Please design the joint that turns a length of 0.3 mm nylon monofilament into a closed loop. Such loops lace the tiles of a folding puzzle together.

The joint lies in a straight groove in a tile's face, 0.7 mm deep, and must stay below that face because tiles fold flat onto each other. Two more lines run beside it, which leaves about 1.6 mm of the groove's width. The two ends of the line may overlap by up to 15 mm.

The line pulls steadily with 5 N when new, falling to about 2 N. In the toy safety pull it sees 12.4 N, and the joint must still hold when aged. Other lines rub past it, hands are damp, and it stays in sight. 3.2 million a year.

Height decides the layout. With walls of 0.15 mm, two ends stacked would stand 0.9 mm, above the groove. Side by side they make a flat sleeve 0.6 mm high and 0.9 mm wide, 0.1 mm under the face.

I use brass strip, ductile enough to close tightly without cracking. It is stamped as an open channel, tumbled to take off burrs that would cut nylon, and tin plated against damp hands. Dies then shut it on the line, leaving one lengthwise seam.

Smooth walls would rely on friction alone, so the dies have meshing teeth: ten on one side and nine on the other, at 1.1 mm pitch. They raise ridges of 0.06 mm in the bore. The lines fill 88% of the plain bore and are squeezed under each ridge. The last 0.8 mm at each mouth stays plain, so the line isn't pinched where it leaves.

At 12 mm long I estimate 20 N of grip when aged, against 12.4 N. Pull samples must confirm it.

CAD program (FreeCAD, mm):

```python
"""Sleeve. Each tooth dents the wall and stands in the bore as a ridge that bites the line; the plain mouths don't pinch it."""

import FreeCAD as App
import Part
from FreeCAD import Vector

CORD_D = 0.3
SLEEVE_T, SEAM = 0.15, 0.02
SLEEVE_L, SLEEVE_W, SLEEVE_H = 12, 2 * (CORD_D + SLEEVE_T), CORD_D + 2 * SLEEVE_T
TEETH, TOOTH_PITCH, TOOTH_R, TOOTH_D = 10, 1.1, 0.4, 0.06

rise = SLEEVE_H / 2 + TOOTH_R - TOOTH_D


def toothed_slot(wall):
    x = -SLEEVE_L / 2
    y = (SLEEVE_W - SLEEVE_H) / 2
    r = SLEEVE_H / 2 - wall
    a, b = Vector(x, -y, -r), Vector(x, y, -r)
    c, d = Vector(x, y, r), Vector(x, -y, r)
    outline = Part.Wire([
        Part.LineSegment(a, b).toShape(),
        Part.Arc(b, Vector(x, y + r, 0), c).toShape(),
        Part.LineSegment(c, d).toShape(),
        Part.Arc(d, Vector(x, -y - r, 0), a).toShape(),
    ])
    body = Part.Face(outline).extrude(Vector(SLEEVE_L, 0, 0))
    for z, count in ((rise, TEETH), (-rise, TEETH - 1)):
        for i in range(count):
            base = Vector((i - (count - 1) / 2) * TOOTH_PITCH, -SLEEVE_W / 2, z)
            body = body.cut(Part.makeCylinder(TOOTH_R + wall, SLEEVE_W, base, Vector(0, 1, 0)))
    return body


sleeve = toothed_slot(0).cut(toothed_slot(SLEEVE_T))  # outside, then bore
sleeve = sleeve.cut(Part.makeBox(SLEEVE_L, SEAM, SLEEVE_H, Vector(-SLEEVE_L / 2, -SEAM / 2, 0)))

result = sleeve
Part.show(result)
```
